- Closes a terminal chamber on the flank of an outdoor robot, between its wheels.
- Chamber: 120 × 100 mm outside, corners of radius 15, walls 10 thick. Datum: its centre.
- Eight M4 threads, 10 deep, in the rim: at (±25, ±45) and (±55, ±25).
- Between chamber and cover lies a rubber gasket, 122 × 102 outside and 98 × 78 inside, 1.5 thick and squeezed to 1.25.
- Screws: M4 × 12, button head.
- A sheet rail leaves an opening 150 wide round the chamber, and stands 20 above its top edge.
- No explosion pressure; rain, hosing and knocks. IP66.
- Opened by hand for wiring, so no sharp edges.
- 120 a year.

A flat plate is enough, because the only steady load is the gasket's. I cut it by laser from 3 mm S235 and tumble it, which breaks every edge in one go; painted, it stands the weather.

The outline is 122 × 102 mm with 16 mm corners. It covers the gasket to its edge, overlaps the chamber by 1 mm all round, and leaves 14 mm to the rail on each side. Eight 4.5 mm holes follow the chamber's threads, two to each wall, so the plate is pressed down along all four sides and spans no more than 50 mm between screws. With 3 mm of plate and 1.25 of gasket, an M4 × 12 screw keeps 7.7 mm in its thread and does not reach the bottom.

The model, in CadQuery:

```python
"""Chamber cover."""

import cadquery as cq

PANEL = 3.04
CLEAR = {3: 3.4, 4: 4.5, 5: 5.5, 6: 6.6, 8: 9, 10: 11, 12: 13.5}  # ISO 273 medium


def four(x, y):
    """The corners of a rectangle about the origin."""
    return [(a * x, b * y) for a in (-1, 1) for b in (-1, 1)]


CHAMBER_L = 120
CHAMBER_H = 100
CHAMBER_WALL = 10
CHAMBER_ROUND, CHAMBER_SCREW_PITCH = 15, 50
CHAMBER_SCREWS = four(CHAMBER_SCREW_PITCH / 2, (CHAMBER_H - CHAMBER_WALL) / 2) + four((CHAMBER_L - CHAMBER_WALL) / 2, CHAMBER_SCREW_PITCH / 2)  # two in each wall


def chamber_plate(thickness, inset=0):
    return (
        cq.Workplane("XY")
        .rect(CHAMBER_L - 2 * inset, CHAMBER_H - 2 * inset)
        .extrude(thickness)
        .edges("|Z")
        .fillet(CHAMBER_ROUND - inset)
    )


result = (
    chamber_plate(PANEL, -1)
    .faces(">Z")
    .workplane(origin=(0, 0, PANEL))
    .pushPoints(CHAMBER_SCREWS)
    .hole(CLEAR[4])
)
```
